We need a small double gear for the fine-focus reduction of a microscope. Two identical ones work in each instrument, so 800 a year. Each takes its drive from a 14-tooth pinion and passes it to a 52-tooth wheel, slowing it 52:14 each time.

All gears are module 0.4, 20°, with axes 13.2 mm apart. Pinions have a profile shift of +0.3 and wheels -0.3. Measured along the axis from this gear's lower face, the driven wheel lies from 0.2 to 2.7 mm and the driving pinion from 2.8 to 5.8 mm. Other parts on the same axis leave room from -0.1 to 5.6 mm. A knob's wall comes within 11.2 mm of the axis.

The gear turns freely on a steel pin or shaft of 2.97 to 3 mm, lightly greased. If the user turns on against a stop, its pinion teeth carry 13 N. Any mould must be a simple two-part tool. It works at 5 to 40 °C.

Both sets of teeth share one axis and pull straight out of a two-part mould, so one acetal moulding replaces two cut gears and a joint. Acetal also runs quietly on steel with little grease.

It is strong enough here: 13 N on a tooth gives about 43 MPa (13 / (2.5 × 0.4 × 0.3)), against roughly 65 MPa for the material.

The small gear has 14 teeth, a number that would be undercut at the root without the +0.3 shift. The large one has 52 teeth with -0.3, which keeps the axes at 13.2 mm. At 10.7 mm radius it passes the knob's wall by 0.5 mm.

The small teeth are 3 mm wide and the large ones 2.5 mm. The driven wheel therefore stays in full mesh when the gears float a little along their pins. The whole gear is 5.5 mm high and fits the 5.7 mm of room.

The bore is drilled and reamed to 3.03 mm after moulding, as shrinkage would spoil so close a fit.

The part in FreeCAD (millimetres):

```python
"""Compound gear."""

import math

import FreeCAD as App
import Part
from FreeCAD import Vector

EASY = 0.03


def polar(r, angle):
    return Vector(r * math.cos(math.radians(angle)), r * math.sin(math.radians(angle)), 0)


FINE_D = 3
GEAR_M, SMALL_Z, LARGE_Z, SHIFT, BACKLASH = 0.4, 14, 52, 0.3, 0.04  # the whole fine drive has four such meshes: 190 to 1, which moves the focus 0.2 mm a turn of the knob
SMALL_W = 3
LARGE_W = 2.5
GEAR_BORE = FINE_D + EASY


def gear(m, z, shift=0, start=0):
    """Involute teeth, 20 degrees, one of them centred on the angle start."""
    pressure, pitch = math.radians(20), m * z / 2
    base, root, tip = pitch * math.cos(pressure), pitch - m * (1.25 - shift), pitch + m * (1 + shift)

    def involute(r):
        a = math.acos(min(base / r, 1))
        return math.tan(a) - a

    def half(r):
        thickness = m * (math.pi / 2 + 2 * shift * math.tan(pressure)) - BACKLASH
        return math.degrees(thickness / (2 * pitch) + involute(pitch) - involute(r))

    low = max(base, root)
    radii = (low, (low + tip) / 2, tip)
    edges = []
    for a in (start + 360 * k / z for k in range(z)):
        rising = [polar(r, a - half(r)) for r in radii]
        falling = [polar(r, a + half(r)) for r in reversed(radii)]
        if low > root:
            edges.append(Part.makeLine(polar(root, a - half(low)), rising[0]))
        edges.append(Part.Arc(*rising).toShape())
        edges.append(Part.makeLine(rising[-1], falling[0]))
        edges.append(Part.Arc(*falling).toShape())
        if low > root:
            edges.append(Part.makeLine(falling[-1], polar(root, a + half(low))))
        edges.append(Part.makeLine(polar(root, a + half(low)), polar(root, a + 360 / z - half(low))))
    return Part.Face(Part.Wire(edges))


small = gear(GEAR_M, SMALL_Z, SHIFT).extrude(Vector(0, 0, SMALL_W))
large = gear(GEAR_M, LARGE_Z, -SHIFT, 180 / LARGE_Z).extrude(Vector(0, 0, LARGE_W))
large.translate(Vector(0, 0, SMALL_W))
compound = small.fuse(large).removeSplitter()
compound = compound.cut(Part.makeCylinder(GEAR_BORE / 2, 20, Vector(0, 0, -10)))

result = compound
Part.show(result)
```
